A video transmitter on a model aircraft lies on a foam pad and has to be held down, yet come out with a screwdriver. Take the datum midway between the tops of two posts, x forward. The posts are 6.2 mm across, at y = ±22.8, each with a 2.1 mm pilot hole. The transmitter is up to 30 mm wide; its top is at datum height and its rear edge 24.5 mm behind. From 25.8 mm behind the datum, only a 12 mm gap is free between two antenna holders. The pad may push up with 10 N, at worst all at the transmitter's rear edge. Its case reaches 80 °C. A camera swings overhead, so stay under 10 mm high. We need 2,000 a year.

Only two posts are available and the load sits behind them, so the shape is a T: a crossbar 54 × 10.5 × 4 mm with a stem 8.4 mm wide running rearward. The stem passes between the antenna holders and ends in a lip, 1.6 mm deep, that hooks behind the transmitter.

With 10 N taken right at the stem's end, 24.5 mm from the crossbar, the root sees 245 / (8.4 × 4² / 6) = 11 MPa. Polycarbonate bears that at 80 °C. The stem and its root stay solid, while the crossbar is cored to 2 mm on each side. There is also a sloping recess under its front edge, whose roof thickens toward the stem.

Everything opens up or down, so a plain two-plate injection mould does it, its parting line following the underside. Countersinks take 2.5 mm screws.

CAD program (build123d, mm):

```python
"""Transmitter clamp. The T that holds a video transmitter down on its foam pad; its origin is midway between the posts."""

from math import radians, tan
from build123d import *

DRAFT = 0.75
SLOPE = tan(radians(DRAFT))
SIDES = (1, -1)
CLAMP_SCREW_HEAD_D = 5
CLAMP_CLEARANCE = 2.7
CORNER_R = 2
POST_Y = 22.8
POST_W = 6.2
CLAMP_T, CLAMP_EDGE_R = 4, 0.6
BAR_X, BAR_END_Y, BAR_CORNER_Y, BAR_END_X, BAR_END_R = (-4.5, 6), 27, 21.2, 2, 4.2
STEM_W, STEM_L, STEM_NOSE_R = 8.4, 29, 5.5
LIP_H, LIP_L, LIP_RAMP = 1.6, 3, 1.2
RECESS_W, RECESS_ROOF = 21.6, 1.3
RECESS_L, CLAMP_WALL = 8, 2  # run of the recess's sloping roof, and what the coring of the crossbar leaves


def outline(corners):
    """A polygon through corners (x, y) or (x, y, radius)."""
    if sum(a[0] * b[1] - a[1] * b[0] for a, b in zip(corners, corners[1:] + corners[:1])) < 0:
        corners = corners[::-1]  # anticlockwise, so that the face looks up
    with BuildSketch() as sketch:
        with BuildLine():
            Polyline([corner[:2] for corner in corners], close=True)
        make_face()
        for x, y, *radius in corners:
            if radius:
                fillet(sketch.vertices().sort_by_distance((x, y, 0))[0], radius[0])
    return sketch.face()


def on_side(side, corners):
    return [(x, side * y, *radius) for x, y, *radius in corners]


def both_sides(corners):
    """The corners of the left half, followed by those of the right."""
    return corners + on_side(-1, corners)[::-1]


def box_corners(xs, ys, radius):
    return [(xs[0], ys[0], radius), (xs[1], ys[0], radius), (xs[1], ys[1], radius), (xs[0], ys[1], radius)]


def drafted(face, height, angle=DRAFT):
    """A prism on a face that narrows away from it; a negative angle widens it."""
    plane = Plane(face.face())
    with BuildPart() as prism:
        extrude(face, height)
        walls = prism.faces().filter_by(lambda wall: abs(wall.normal_at().dot(plane.z_dir)) < 0.5)
        draft(walls, plane, angle if height > 0 else -angle)
    return prism.part


(rear, front), lip_end = BAR_X, LIP_L + LIP_RAMP - STEM_L
plan = outline(both_sides([(front, BAR_CORNER_Y, 1), (BAR_END_X, BAR_END_Y, 3), (rear, BAR_END_Y, BAR_END_R),
                           (rear, STEM_W / 2, CORNER_R), (-STEM_L - 1, STEM_W / 2)]))
profile = outline([(front + 1, 0), (front + 1, CLAMP_T), ((CLAMP_T + LIP_H) * SLOPE - STEM_L, CLAMP_T, STEM_NOSE_R),
                   (-STEM_L, -LIP_H), (LIP_L - STEM_L, -LIP_H), (lip_end, 0)])
with BuildPart() as clamp:
    # crossbar and stem, with the lip turned down at its end
    add(drafted(Pos(Z=-LIP_H) * plan, LIP_H + CLAMP_T))
    extrude(Plane.XZ * profile, BAR_END_Y + 1, both=True, mode=Mode.INTERSECT)
    rim = clamp.faces().sort_by(Axis.Z)[-1].edges().filter_by(lambda edge: edge.center().X > STEM_NOSE_R + 1 - STEM_L)
    fillet(rim, CLAMP_EDGE_R)
    # recess under the front of the crossbar; its roof thickens toward the stem, whose twist it bears
    mouth = CLAMP_T - RECESS_ROOF
    recess = outline([(front - RECESS_L, 0), (front + 1, 0), (front + 1, mouth), (front, mouth)])
    extrude(Plane.XZ * recess, RECESS_W / 2, both=True, mode=Mode.SUBTRACT)
    # coring of the crossbar; the stem and its root stay solid
    bar = box_corners((rear + CLAMP_WALL, front - CLAMP_WALL), (RECESS_W / 2 + CLAMP_WALL, POST_Y - POST_W / 2 - 0.5), 1)
    extrude([outline(on_side(side, bar)) for side in SIDES], CLAMP_T - CLAMP_WALL, mode=Mode.SUBTRACT)
    with Locations([(0, side * POST_Y, CLAMP_T) for side in SIDES]):
        CounterSinkHole(CLAMP_CLEARANCE / 2, CLAMP_SCREW_HEAD_D / 2, CLAMP_T, 90)

result = clamp.part
```
